The top of a robot's wrist cover should glow blue, so that people in front and at both sides can see its state. Design the light-carrying piece.

Datum: the column's flat face, and the cover's top edge as height zero. The cover's outline there is 80 mm wide, 32 mm deep at the front corners and 42 mm in the middle, with 7 mm corner radii, narrowing by 0.5° a side. Its wall is 2.5 mm and it is open toward the column. Above it a fixed metal plate lies from 3 to 8 mm high, with its edge 6.2 mm inside that outline. The lamps sit 19 mm below the cover's edge and shine upward.

The plate is already in place when this piece goes in from the front, and the cover follows. No screw heads should show. People will brush against it. 150 a year.

At 150 a year a mould isn't worth it, so I mill the lens from tinted acrylic sheet. It is a U-shaped rim that continues the cover's outline upward by 8 mm, flush with the plate's top. Its upper outer edge is rounded to 4 mm, for looks and for hands.

It holds without screws. Below, a lip 2 mm deep drops inside the cover's wall with 0.3 mm of play. Above 2 mm the rim is 6 mm wide and stands 0.2 mm from the plate's edge. Below 2 mm it is 9 mm wide, so a 3 mm ledge reaches under the plate. The plate stops it from lifting out and the cover stops it from sliding out forward.

The ledge's top lies at 2 mm, which leaves 1 mm of play under the plate. At 3 mm the ledge would fill the whole gap between the cover's edge and the plate, and a cover that comes out slightly tall would jam the lens or not go on. Now the cover may be up to 1 mm too tall, and a lifted lens still has 1 mm of its lip inside the cover.

The open side faces the column, so the lens slides in from the front under the fixed plate. The underside of lip and ledge faces the lamps and takes in the light, which leaves through the front and sides only if these are matt. Light that enters acrylic from below runs within 42° of upright, so it meets an upright face at 48° or more, and a polished one throws it back. The front and sides must therefore be sanded matt, with 400 grit, before the lens goes in.

CAD program (CadQuery, mm):

```python
"""Status lens."""

import math
import cadquery as cq

COVER_WALL = 2.5
DRAFT = 0.5  # degrees by which each side of the cover, and of the lens, narrows toward the front
SLOPE = math.tan(math.radians(DRAFT))
COLUMN_W = 80
THETA_ROWS = ((0, 66), (75, 66), (150, 66), (225, 61), (300, 49), (369, 32))  # height, depth at the corners
THETA_CROWN, LENS_H, LENS_RIM, LENS_R = 10, 8, 6, 4


def theta_section(depth, inset=0, back=0):
    """A filled outline with flat sides, a crowned front and a straight back toward the column."""
    side, corner = COLUMN_W / 2 - inset, depth - 0.6 * inset
    y_corner, y_back = side - SLOPE * corner, side - SLOPE * back
    return (
        cq.Sketch()
        .segment((corner, -y_corner), (back, -y_back))
        .segment((back, -y_back), (back, y_back))
        .segment((back, y_back), (corner, y_corner))
        .arc((corner, y_corner), (depth + THETA_CROWN - inset, 0), (corner, -y_corner))
        .assemble()
        .vertices(">X")
        .fillet(max(7 - inset, 3.5))
        .reset()
    )


LENS_LIP, LENS_PLAY = 3, 1  # height of the top plate's underside, and the ledge's play below it


def make_status_lens():
    depth = THETA_ROWS[-1][1]
    ledge = cq.Workplane("XY", origin=(0, 0, LENS_LIP - LENS_PLAY))
    return (
        cq.Workplane("XY")
        .placeSketch(theta_section(depth))
        .extrude(LENS_H)
        .faces(">Z")
        .edges("not <X")
        .fillet(LENS_R)
        .union(cq.Workplane("XY").placeSketch(theta_section(depth, COVER_WALL + 0.3)).extrude(-2))
        .cut(ledge.placeSketch(theta_section(depth, LENS_RIM, back=-1)).extrude(LENS_H))
        .cut(ledge.placeSketch(theta_section(depth, LENS_RIM + 3, back=-1)).extrude(-LENS_H))
    )


result = make_status_lens()
```
